A perforated guard of 2 mm steel, 710 mm long and 830 mm high with 30 mm deep lips all round, stands ahead of each end of a sheet folder and is held only through its rear lip; inside its upper and its lower lip it needs a member that carries pushes back to the frame, 240 a year. Measured from the inside corner between the rear lip and the upper or lower one, the frame has an M8 thread 38 mm along the rear lip and 15 mm in from the guard's outer face, and the front lip's inner face is 706 mm ahead. Allow for a person pushing sideways on the front edge with 200 N, shared by both members; the upper one also carries an emergency stop station on a 6 mm plate under it, 618 mm ahead.

The rear lip alone, only 2 mm thick, would flex at its screws when someone leans on the guard. I therefore run a bar along the lip and turn its end into a 50 mm foot, through which the frame's screw clamps the lip.

It is an L cut from 20 mm S235 plate, which welds to the guard and to the stop station's plate. Half the push bends the 20 × 20 mm arm with 100 N × 700 mm / (20³ / 6) = 52 MPa. The arm is 702 mm long and stops 4 mm short of the front lip.

The 9 mm hole lies 18 mm from the arm's inner edge, so the 13 mm screw head clears the 8 mm fillet in the corner. Centred on the thread, the bar stays 3 mm off the guard's face and clear of the lip's bend. Being flat and alike on both sides, it can be turned over to serve top and bottom at either end.

The part in CadQuery (millimetres):

```python
"""Guard stay."""

import cadquery as cq


def spaced(count, pitch, middle=0):
    return [middle + (k - (count - 1) / 2) * pitch for k in range(count)]


def wide(span):
    return span[1] - span[0]


SHEET = 2  # covers, guards and cabinet
CLEAR = {3: 3.4, 4: 4.5, 5: 5.5, 6: 6.6, 8: 9, 10: 11, 12: 13.5, 16: 17.5, 20: 22}  # ISO 273 medium
SIDE_Y = (-615, 150)
GUARD_Y = (SIDE_Y[1], 860)
GUARD_Z = (190, 1020)
GUARD_SCREW_Z = spaced(4, 250, (GUARD_Z[0] + GUARD_Z[1]) / 2)
STAY, STAY_FOOT = 20, 50  # inside a guard's top and bottom edges

length = wide(GUARD_Y) - 4 * SHEET
stay = (
    cq.Workplane("XY")
    .polyline([(0, 0), (length, 0), (length, STAY), (STAY, STAY), (STAY, STAY_FOOT), (0, STAY_FOOT)])
    .close()
    .extrude(STAY / 2, both=True)
    .edges("|Z")
    .edges(cq.selectors.NearestToPointSelector((STAY, STAY, 0)))
    .fillet(8)
)
screw_hole = (
    cq.Workplane("YZ")
    .center(GUARD_SCREW_Z[0] - GUARD_Z[0] - SHEET, 0)
    .circle(CLEAR[8] / 2)
    .extrude(STAY)
)

result = stay.cut(screw_hole)
```
